The rear cover of a mobile robot comes off for every battery change, by screws driven from outside; nobody can reach behind it. Design the piece that each of its four M4 screws goes into. Measure from the chassis plate's top and from the cover's inner face at 22 mm height. The screw's axis is 14 mm up. The cover leans inward by 1.5 degrees going up. The plate's edge stands back 20 mm from the cover, and its two M4 threads are 33 mm in and 13 mm apart. A knock of 100 N on the cover may land on one piece alone. The robot works indoors, and 800 pieces are needed a year.

The threads are well inside the cover, so an angle with a long foot bridges the gap. It is laser-cut from 2 mm aluminium and bent once. The foot is 40 mm long, which leaves 7 mm behind its screw holes, and about half of it overhangs the plate's edge.

Nobody can hold a nut behind the cover, so a self-clinching M4 nut is pressed into a 5.4 mm seat, 14 mm up the face. The face ends at 22 mm, where the leaning cover touches it first.

A 100 N knock at that upper edge bends the foot with 100 x 21 = 2,100 N mm. At 24 mm wide that is 131 MPa, below the yield of 5052-H32. Across the two 4.5 mm holes only 15 mm is left, and the stress would be 210 MPa, above the yield, if the screws' heads took no share; this is to be tested.

CAD program (CadQuery, mm):

```python
"""Cover bracket."""

import cadquery as cq


def both(x, *ys):
    """The same places to the left and to the right."""
    return [(side * x, y) for side in (1, -1) for y in ys]


CLEAR = {3: 3.4, 4: 4.5, 5: 5.5, 6: 6.6, 8: 9}  # clearance holes
CLINCH_HOLE = {3: 4.2, 4: 5.4}  # for self-clinching nuts
BRACKET_W, BRACKET_H, BRACKET_FOOT, BRACKET_NUT, BRACKET_SCREWS = 24, 22, 40, 14, both(6.5, 33)  # hold the rear cover; from the cover inward
HOLDER_T = 2
BRACKET_FACE = cq.Plane.named("XZ", (0, 0, BRACKET_NUT))  # on a bracket: its nut's axis, outward

bracket = (
    cq.Workplane("YZ")
    .polyline([
        (0, BRACKET_H),
        (0, 0),
        (BRACKET_FOOT, 0),
        (BRACKET_FOOT, HOLDER_T),
        (HOLDER_T, HOLDER_T),
        (HOLDER_T, BRACKET_H),
    ])
    .close()
    .extrude(BRACKET_W / 2, both=True)
    .edges("|X")
    .edges(cq.selectors.NearestToPointSelector((0, HOLDER_T, HOLDER_T)))
    .fillet(HOLDER_T)
    .edges("<Y and <Z")
    .fillet(2 * HOLDER_T)
)

screw_holes = cq.Workplane("XY").pushPoints(BRACKET_SCREWS).circle(CLEAR[4] / 2).extrude(HOLDER_T)
nut_hole = cq.Workplane(BRACKET_FACE).circle(CLINCH_HOLE[4] / 2).extrude(-HOLDER_T)

result = bracket.cut(screw_holes).cut(nut_hole)
```
